We need the base of a six-axis robot, 400 a year, for dry indoor floors. Datum: slewing axis at floor level, x forward, z up, mm.
- Floor: M20 bolts at (±180, ±180); 12 mm pins at (202, 142) and (−202, −142).
- Top, z = 165: a 368 mm ring with a 316 mm spigot 17 deep, sixteen M10 on radius 173 from 11.25°, 6 mm dowel at (173, 0). It brings 2,450 N m of twist and, in an emergency stop, 3,500 N m of tilt.
- Rear, x = −326: connector plate 278 × 120 centred at z = 65; M5 at y = 0, ±131, z = 65 ± 53; clear opening 234 × 80.
- Underside: 383 mm round cover, six M4 on radius 187 from 30°.
- Grease outlet: M10×1, +y side, z = 134.
- Stop lever, 20 thick: foot from x = −305 to −240 on z = 152, M10 at x = −287. It takes 25 kN sideways at x = −212 and needs room to bend. A passing pin sweeps radius 196 to 232 above z = 183.

The base must be stiff, hollow for cables, and open at top, bottom and rear. A cored sand casting in iron gives that in one piece, and its weight is welcome at floor level.

Tilt loads the floor bolts lightly: at worst, along a diagonal, 3,500 / 0.51 = 6.9 kN on one. Four feet stand 4 mm proud, so the base rests on four milled soles and cannot rock on its middle. Six gussets carry the feet into the drum.

The drum's wall is about 10 mm and thickens to 26 mm at the top, where the M10 threads sit between the 316 mm bore and the outside.

The connector room is cast on as a box with a necked passage. Above it stands a solid tower with a slot 30 mm deep, which holds the lever's foot on both flanks, so the blow does not rest on one screw. Two cheeks open toward the pin and leave the lever room to bend.

The part in build123d (millimetres):

```python
"""Pedestal."""

import math
from functools import cache
from typing import NamedTuple
from build123d import *

X, Y, Z = Vector(1, 0, 0), Vector(0, 1, 0), Vector(0, 0, 1)
ORIGIN = Vector(0, 0, 0)
STOCK = 3  # left on cast faces that are machined
DRAFT = 1.5  # walls, pads and ribs lean from the parting
SLIP = 0.03  # a dowel's hole is this much over size in the piece that is pushed onto it
SLOT_RUN = 1.5  # beside a close pilot that hole is a slot, this much longer than wide
LEAD_IN, MOUTH = 0.8, 0.5  # chamfers of a seat, and of a reamed hole
PITCH = {3: 0.5, 4: 0.7, 5: 0.8, 6: 1, 8: 1.25, 10: 1.5, 12: 1.75, 16: 2}
DRILL_POINT = 140


class Holes(NamedTuple):
    """Like holes. out points out of the metal; a pitch makes them threads; sink is a counterbore's diameter, depth and height above the spots."""
    out: Vector
    spots: list
    d: float
    depth: float
    pitch: float = 0
    sink: tuple = ()
    reamed: bool = False


class Round(NamedTuple):
    """A machined circle: its floor lies at centre, and the metal goes up to rise above it. An island stays; cored is open already."""
    out: Vector
    centre: Vector
    d: float
    rise: float
    cored: float = 0
    island: float = 0
    mouth: float = 0  # height of the lead-in chamfer of a fit, on the bore or the island


class Flat(NamedTuple):
    """A machined rectangle with round corners, like Round."""
    out: Vector
    centre: Vector
    size: tuple
    rise: float
    corner: float = 10


class Kidneys(NamedTuple):
    """Three like pockets along arcs round centre, which lies on their floor. The first one's middle is at turn."""
    out: Vector
    centre: Vector
    r: float
    width: float
    half: float  # of the angle between the centres of its round ends
    turn: float
    rise: float


class Slot(NamedTuple):
    """A dowel's slot with a lead-in; centre lies in its mouth. It points at a pilot's axis, so that the pilot centres and the dowel only clocks."""
    out: Vector
    centre: Vector
    turn: float
    width: float
    depth: float

    @property
    def spots(self):
        return [self.centre]


def plane_of(out, at=ORIGIN):
    """The main plane square to out, through at. Its coordinates are (y, z), (x, z) or (x, y)."""
    base = Plane.YZ if abs(out.X) > 0.5 else Plane.XZ if abs(out.Y) > 0.5 else Plane.XY
    return Plane(at, base.x_dir, base.z_dir)


def facing(out, at=ORIGIN, turn=0):
    """The place of a piece whose own z points along out."""
    return Plane(at, plane_of(out).x_dir, out).location * Rot(0, 0, turn)


def polar(r, angle):
    return r * math.cos(math.radians(angle)), r * math.sin(math.radians(angle))


def spaced(count, start=0):
    return [start + 360 * k / count for k in range(count)]


def spots(out, at, points):
    return [plane_of(out, Vector(at)).from_local_coords(p) for p in points]


def circle(out, at, r, angles):
    return spots(out, at, [polar(r, a) for a in angles])


def tapped(out, where, size, depth):
    return Holes(out, where, size, depth, PITCH[size])


def reamed(out, where, d, depth, above=0):
    """In a cast face it is spot-faced from above."""
    return Holes(out, where, d, depth, sink=(d + 5, 0, above) if above else (), reamed=True)


def port(out, at, depth, above=2):
    """A spot-faced M10x1 thread for a DIN 908 plug on its copper ring, or for a hose fitting."""
    return Holes(out, [Vector(at)], 10, depth, 1, (17, 0, above))


def pilot_drill(holes):
    """Diameter and depth of the drill that goes first."""
    if holes.pitch:
        return round(holes.d - holes.pitch + 0.01, 1), holes.depth + 2.5 * holes.pitch
    return (round(holes.d - 0.2, 1), holes.depth + 0.6) if holes.reamed else (holes.d, holes.depth)


def chamfered(points):
    """The points with each (u, v, -size) replaced by the two ends of its chamfer."""
    out = []
    for before, p, after in zip(points[-1:] + points[:-1], points, points[1:] + points[:1]):
        cut = len(p) > 2 and p[2] < 0
        out += [tuple(c - p[2] * (n - c) / math.dist(p[:2], q[:2]) for c, n in zip(p[:2], q)) for q in (before, after)] if cut else [p]
    return out


def outline(points):
    """A closed outline through (u, v), (u, v, radius) where the corner is round, or (u, v, -size) where it is chamfered."""
    points = chamfered(points)
    if sum(p[0] * q[1] - q[0] * p[1] for p, q in zip(points, points[1:] + points[:1])) < 0:
        points = points[::-1]
    with BuildSketch(mode=Mode.PRIVATE) as sketch:
        Polygon(*[p[:2] for p in points], align=None)
        for u, v, radius in [p for p in points if len(p) > 2]:
            fillet(sketch.vertices().sort_by_distance((u, v, 0))[0], radius)
    return sketch.face()


def oblong(u, v, width, height, corner):
    with BuildSketch(mode=Mode.PRIVATE) as sketch:
        with Locations((u, v)):
            RectangleRounded(width, height, corner)
    return sketch.face()


def kidney(r, width, half):
    """A slot along an arc that straddles the first axis."""
    with BuildSketch(mode=Mode.PRIVATE) as sketch:
        with BuildLine():
            for s in (-1, 1):
                CenterArc((0, 0), r + s * width / 2, -half, 2 * half)
                CenterArc(polar(r, s * half), width / 2, s * half, s * 180)
        make_face()
    return sketch.face()


def mirrored(points):
    """An outline from its half on one side of the first axis."""
    return points + [(p[0], -p[1], *p[2:]) for p in points[::-1]]


def turned(profile, out=Z, at=ORIGIN, mode=Mode.ADD):
    """Revolves a half section of (radius, height) about out."""
    return revolve(facing(out, Vector(at)) * (Plane.XZ * outline(profile)), Axis(at, out), mode=mode)


def raised(shape, out, at, height, back=0, draft=0, edge=0, mode=Mode.ADD):
    """Extrudes an outline by height along out and by back the other way, with draft on both and a rounded edge."""
    plane, halves = plane_of(out, Vector(at)), []
    if not draft:
        return extrude(Pos(out * -back) * (plane * shape), height + back, dir=out, mode=mode)
    for way, length in [(w, h) for w, h in ((out, height), (-out, back)) if h]:
        half = Solid.extrude_taper(shape, Z * length, draft)
        half = half.fillet(edge, half.faces().sort_by(Axis.Z)[-1].edges()) if edge else half
        halves.append(plane * (half if way.dot(plane.z_dir) > 0 else half.mirror(Plane.XY)))
    return add(halves[0].fuse(halves[1]) if back and height else halves[0], mode=mode)


def drill_body(holes):
    """One hole of a set, with its mouth and the drill's point."""
    d, depth = pilot_drill(holes)
    top, steps = 0.5, [(holes.d / 2, -holes.depth), (d / 2, -holes.depth)] if d != holes.d else []
    mouth = [(holes.d / 2, top)]
    if holes.sink:
        wide, sunk, above = holes.sink
        top += above
        mouth = [(wide / 2, top), (wide / 2, -sunk), (holes.d / 2, -sunk)]
    if holes.reamed:
        mouth[-1:] = [(holes.d / 2 + MOUTH, top)] * (not holes.sink) + [(holes.d / 2 + MOUTH, 0), (holes.d / 2, -MOUTH)]
    point = depth + d / 2 / math.tan(math.radians(DRILL_POINT / 2))
    return turned([(0, top), *mouth, *steps, (d / 2, -depth), (0, -point)], mode=Mode.PRIVATE)


def bodies_of(cut):
    """What a face, a seat, a slot or a set of holes takes away."""
    if isinstance(cut, Holes):
        body = drill_body(cut)
        return [facing(cut.out, p) * body for p in cut.spots]
    if isinstance(cut, Slot):
        bodies = []
        for width, depth, draft in ((cut.width, cut.depth, 0), (cut.width + 2 * MOUTH, MOUTH, 45)):
            with BuildSketch(mode=Mode.PRIVATE) as sketch:
                SlotCenterToCenter(SLOT_RUN, width, rotation=cut.turn)
            bodies.append(raised(sketch.face(), -cut.out, cut.centre, depth, draft=draft, mode=Mode.PRIVATE))
        return bodies
    if isinstance(cut, Flat):
        return [raised(oblong(0, 0, *cut.size, cut.corner), cut.out, cut.centre, cut.rise, mode=Mode.PRIVATE)]
    if isinstance(cut, Kidneys):
        return [raised(Rot(0, 0, turn) * kidney(cut.r, cut.width, cut.half), cut.out, cut.centre, cut.rise, mode=Mode.PRIVATE) for turn in spaced(3, cut.turn)]
    r, inner = cut.d / 2, cut.island / 2
    wall, core = [(r, cut.rise)], [(inner, cut.rise)]
    if cut.mouth and cut.island:
        core = [(inner - LEAD_IN, cut.rise), (inner - LEAD_IN, cut.mouth), (inner, cut.mouth - LEAD_IN)]
    elif cut.mouth:
        wall = [(r, cut.mouth - LEAD_IN), (r + LEAD_IN, cut.mouth), (r + LEAD_IN, cut.mouth + 0.1), (r, cut.mouth + 0.1)]
        core = [(0, cut.mouth + 0.1)]
    return [turned([(inner, 0), (r, 0), *wall, *core], cut.out, cut.centre, Mode.PRIVATE)]


def machine(cuts):
    """Takes a piece's named faces and seats off it, and then its holes."""
    faces = [cut for cut in cuts.values() if not isinstance(cut, Holes)]
    holes = [cut for cut in cuts.values() if isinstance(cut, Holes)]
    for step in filter(None, (faces, holes)):
        add([body for cut in step for body in bodies_of(cut)], mode=Mode.SUBTRACT)


def bore(out, mouth, d, depth, cored=0):
    """An H7 seat with a lead-in, measured from its mouth."""
    return Round(out, Vector(mouth) - out * depth, d, depth, cored, mouth=depth)


DOWEL, SMALL_DOWEL = (6, 14, 5), (4, 8, 3)  # diameter, length, and how far it stands out: less than the ring's spigot, 17 deep, which so meets first
DOWEL_PRESSED, DOWEL_HOLE, SMALL_DOWEL_HOLE = DOWEL[1] - DOWEL[2], *[(d + SLIP, proud + 2) for d, _, proud in (DOWEL, SMALL_DOWEL)]
PEDESTAL_R, PEDESTAL_H = 184, 165
PEDESTAL_BORE = 316
SOLE = 4  # the feet stand this much proud
FOOT, FOOT_H, FLOOR_BOLTS = 220, 28, 360
FLOOR_PIN, FLOOR_PINS = 12, [Vector(s * 202, s * 142, 0) for s in (-1, 1)]  # they put the robot back on its taught points
BOTTOM_Z = 8
BOTTOM_R = 192
BOTTOM_SCREWS = circle(Z, Z * BOTTOM_Z, BOTTOM_R - 5, spaced(6, 30))
GUSSETS = (31, 59, 121, 239, 301, 329)
BOX_END, BOX_W, BOX_H, NECK_W = -326, 280, 126, 200
BOX_MID = (SOLE + BOX_H) / 2
TOWER_H, CHEEK_H = 182, 20
LEVER_X, LEVER_W = -287, 20
LEVER_Z = 152  # the floor of the slot in which the stop lever's foot stands
RING_R, RING_SCREWS = 173, spaced(16, 11.25)
RING_DOWEL = Vector(RING_R, 0, PEDESTAL_H)
DRAIN_Z = 134
PLATE_SCREWS = [(y, z) for y in (-131, 0, 131) for z in (-53, 53)]
PEDESTAL = {
    **{f"sole {k + 1}": Flat(-Z, p, (160, 160), STOCK + 1, 25) for k, p in enumerate(circle(Z, ORIGIN, 212, spaced(4, 45)))},
    "bottom recess": Round(-Z, Z * BOTTOM_Z, 2 * BOTTOM_R, BOTTOM_Z + 1, cored=2 * BOTTOM_R - 26),
    "bottom screws": tapped(-Z, BOTTOM_SCREWS, 4, 8),
    "floor pins": reamed(-Z, FLOOR_PINS, FLOOR_PIN, FOOT_H + 2),
    "ring seat": Round(Z, Z * PEDESTAL_H, 2 * PEDESTAL_R + 6, STOCK + 1, cored=PEDESTAL_BORE - 10),
    "ring pilot": bore(Z, Z * PEDESTAL_H, PEDESTAL_BORE, 40, PEDESTAL_BORE - 2 * STOCK),
    "tower top": Flat(Z, Vector(LEVER_X - 2, 0, TOWER_H), (48, 114), STOCK + 1, 8),
    "lever slot": Flat(Z, Vector(-270, 0, LEVER_Z), (92, LEVER_W + 0.5), TOWER_H + STOCK + 1 - LEVER_Z, 8),
    "ring screws": tapped(Z, circle(Z, Z * PEDESTAL_H, RING_R, RING_SCREWS), 10, 20),
    "ring dowel": reamed(Z, [RING_DOWEL], DOWEL[0], DOWEL_PRESSED),
    "lever screw": tapped(Z, [Vector(LEVER_X, 0, LEVER_Z)], 10, 19),
    "floor bolts": Holes(-Z, circle(Z, ORIGIN, FLOOR_BOLTS / math.sqrt(2), spaced(4, 45)), 22, FOOT_H + 1),  # M20
    **{f"bolt seat {k + 1}": Round(Z, p, 44, 3, cored=22) for k, p in enumerate(circle(Z, Z * (FOOT_H - 2), FLOOR_BOLTS / math.sqrt(2), spaced(4, 45)))},
    "plate seat": Flat(-X, Vector(BOX_END, 0, BOX_MID), (BOX_W + 20, BOX_H + 16), STOCK + 3),
    "plate screws": tapped(-X, spots(X, (BOX_END, 0, BOX_MID), PLATE_SCREWS), 5, 11),
    "drain": port(Y, (0, PEDESTAL_R - 2, DRAIN_Z), 27, 5),  # J1's old grease comes here through a hose
}


@cache
def pedestal_outside():
    with BuildPart() as body:
        turned([(0, SOLE), (198, SOLE), (197.5, 15, 3), (192, 17, 2), (PEDESTAL_R + 0.5, 132), (PEDESTAL_R - 0.5, PEDESTAL_H + STOCK), (0, PEDESTAL_H + STOCK)])
        foot = outline([(150, 80), (FOOT, 114, 14), (FOOT, FOOT - 24, 14), (FOOT - 24, FOOT, 14), (114, FOOT, 14), (80, 150)])
        for turn in spaced(4):
            raised(Rot(0, 0, turn) * foot, Z, Z * SOLE, FOOT_H - SOLE, SOLE + STOCK, DRAFT, edge=2.5)
        with BuildSketch(Plane.XY.offset(FOOT_H - 4), mode=Mode.PRIVATE) as root:
            with Locations((202, 0)):
                RectangleRounded(46, 15, 6)
        with BuildSketch(Plane.XY.offset(134), mode=Mode.PRIVATE) as tip:
            with Locations((179, 0)):
                RectangleRounded(12, 10, 4)
        gusset = loft([root.sketch, tip.sketch], mode=Mode.PRIVATE)
        add([Rot(0, 0, turn) * gusset for turn in GUSSETS])
        box = mirrored([(-140, NECK_W / 2 + 3), (-242, NECK_W / 2 + 3, 12), (-276, BOX_W / 2 + 3, 12), (BOX_END - STOCK - 1.5, BOX_W / 2 + 3, 5)])
        raised(outline(box), Z, Z * SOLE, BOX_H - SOLE, draft=1.2, edge=2)
        raised(oblong(-194, 0, 46, NECK_W + 40, 5), Z, Z * SOLE, FOOT_H - SOLE - 3, draft=DRAFT, edge=2)  # web from the box to the rear feet
        raised(oblong(-303, -102, 30, 40, 5), Z, Z * (BOX_H - 5), 12, draft=DRAFT, edge=2)  # pad on the box
        raised(oblong(-205, 0, 90, 70, 8), Z, Z * (BOX_H - 5), 34, draft=DRAFT, edge=4)  # rib ahead of the stop tower
        raised(oblong(-270, 0, 74, 104, 8), Z, Z * (BOX_H - 5), TOWER_H + STOCK - BOX_H + 5, draft=DRAFT, edge=2)
        for s in (-1, 1):  # the cheeks open toward the pin, so that the stop lever has room to bend
            raised(outline([(-263, s * 11, 4), (-231, s * 48, 4), (-263, s * 48, 4)]), Z, Z * TOWER_H, CHEEK_H, draft=DRAFT, edge=2)
    return body.part


@cache
def pedestal_core():
    with BuildPart() as core:
        throat = PEDESTAL_BORE / 2 - STOCK
        turned([(0, -30), (181, -30), (183, SOLE), (176, 106, 10), (throat, 128), (throat - 1.5, PEDESTAL_H + 30), (0, PEDESTAL_H + 30)])
        room = mirrored([(-140, NECK_W / 2 - 9), (-246, NECK_W / 2 - 9, 10), (-280, BOX_W / 2 - 17, 10), (BOX_END - 40, BOX_W / 2 - 17, 8)])
        raised(outline(room), Z, Z * (SOLE + 15), BOX_H - SOLE - 30, draft=1.2, edge=4)
    return core.part


with BuildPart() as pedestal:
    add(pedestal_outside())
    add(pedestal_core(), mode=Mode.SUBTRACT)
    machine(PEDESTAL)

result = pedestal.part
```
